- Job: tie the end of a horizontal cross tube to a corner post of a battery rack. 48,000 a year.
- One design must fit the left and right ends of the tubes, at top and bottom, front and back.
- Post and tube meet at 90°. Both have an M6 thread 14 mm from that corner and 11 mm from the rack's outer face. Button heads are 10.5 mm across.
- The post's flat reaches from 3.8 to 17 mm behind the outer face. The tube is 31.8 mm deep.
- Room: nothing may stand out beyond the outer face. A rail begins 26.8 mm along the post from the tube.
- Load: 100 N, pulling the tube away from the post. This is half of a 200 N hand pull; a flat plate over the corner is taken to bear the other half.
- Dry indoor air.

Left and right ends would normally need two mirrored brackets. I give both legs the same hole, 14 mm from the corner and 11 mm from the outer face. Turned by 90°, the leg that lay on the tube lies on the post, and one piece fits everywhere.

It is 1.9 mm DC01 steel with legs 22 mm long, 4.8 mm short of the rail. A three-cornered cheek is bent up from one leg along the outer face. It stands free of the other leg, so the blank needs no joint at the corner.

Beside the cheek, the main bend is 14.2 mm wide. The 100 N pull acts 7.8 mm from the screw head's edge: 0.78 N m on 8.5 mm³, or about 91 MPa, which DC01 bears.

A compound die pierces and blanks it in one stroke, which suits 48,000 a year. Cheek and leg are bent afterwards; then it is tumbled and powder coated.

The part in build123d (millimetres):

```python
"""Cross bracket. Angle with a three-cornered cheek on the rack's outer face."""

from build123d import *

THICK = 1.9
CLEAR = {3: 3.4, 4: 4.5, 6: 6.6}
CROSS_BRACKET_W, CROSS_BRACKET_LEG, CROSS_BRACKET_HOLE, CROSS_BRACKET_Y = 19, 22, 14, 11


def front(y):
    """The plane at y that faces the viewer; its axes are x and z."""
    return Plane.XZ.offset(-y)


def folded(points, t, r=None):
    """The section of a sheet: one face follows the points, the metal lies to their left, bends have the inside radius r."""
    path = [Vector(*p) for p in points]
    ways = [(b - a).normalized() for a, b in zip(path, path[1:])]
    lefts = [Vector(-w.Y, w.X) for w in ways]
    other = [p + (a + b) * (t / (1 + a.dot(b))) for p, a, b in zip(path, [lefts[0], *lefts], [*lefts, lefts[-1]])]
    with BuildSketch() as section:
        Polygon(*path, *other[::-1], align=None)
        for k in range(1, len(path) - 1):
            outside, inside = (path[k], other[k]) if ways[k - 1].cross(ways[k]).Z > 0 else (other[k], path[k])
            fillet(section.vertices().sort_by_distance(inside)[0], r or t)
            fillet(section.vertices().sort_by_distance(outside)[0], (r or t) + t)
    return section.sketch


def bosses(plane, points, d, height, mode=Mode.ADD, taper=0):
    """Round bosses that stand on a plane."""
    with BuildSketch(plane) as circles:
        with Locations(*points):
            Circle(d / 2)
    extrude(circles.sketch, height, taper=taper, mode=mode)


def holes(plane, points, d, depth):
    bosses(plane, points, d, depth, Mode.SUBTRACT)


leg, bend = CROSS_BRACKET_LEG, 2 * THICK
with BuildPart() as piece:
    extrude(Plane.YZ.offset(bend + THICK) * folded([(0, leg), (0, 0), (2 * bend, 0)], THICK), leg - bend - THICK)
    with BuildSketch(front(bend)):
        Polygon((leg, 2 * bend), (leg, leg), (2 * bend + THICK, leg), align=None)
    extrude(amount=bend, mode=Mode.SUBTRACT)
    extrude(front(CROSS_BRACKET_W) * folded([(0, leg), (0, 0), (leg, 0)], THICK), CROSS_BRACKET_W - bend - 1)
    holes(Plane.XY, [(CROSS_BRACKET_HOLE, CROSS_BRACKET_Y)], CLEAR[6], THICK)
    holes(Plane.YZ, [(CROSS_BRACKET_Y, CROSS_BRACKET_HOLE)], CLEAR[6], THICK)

result = piece.part
```
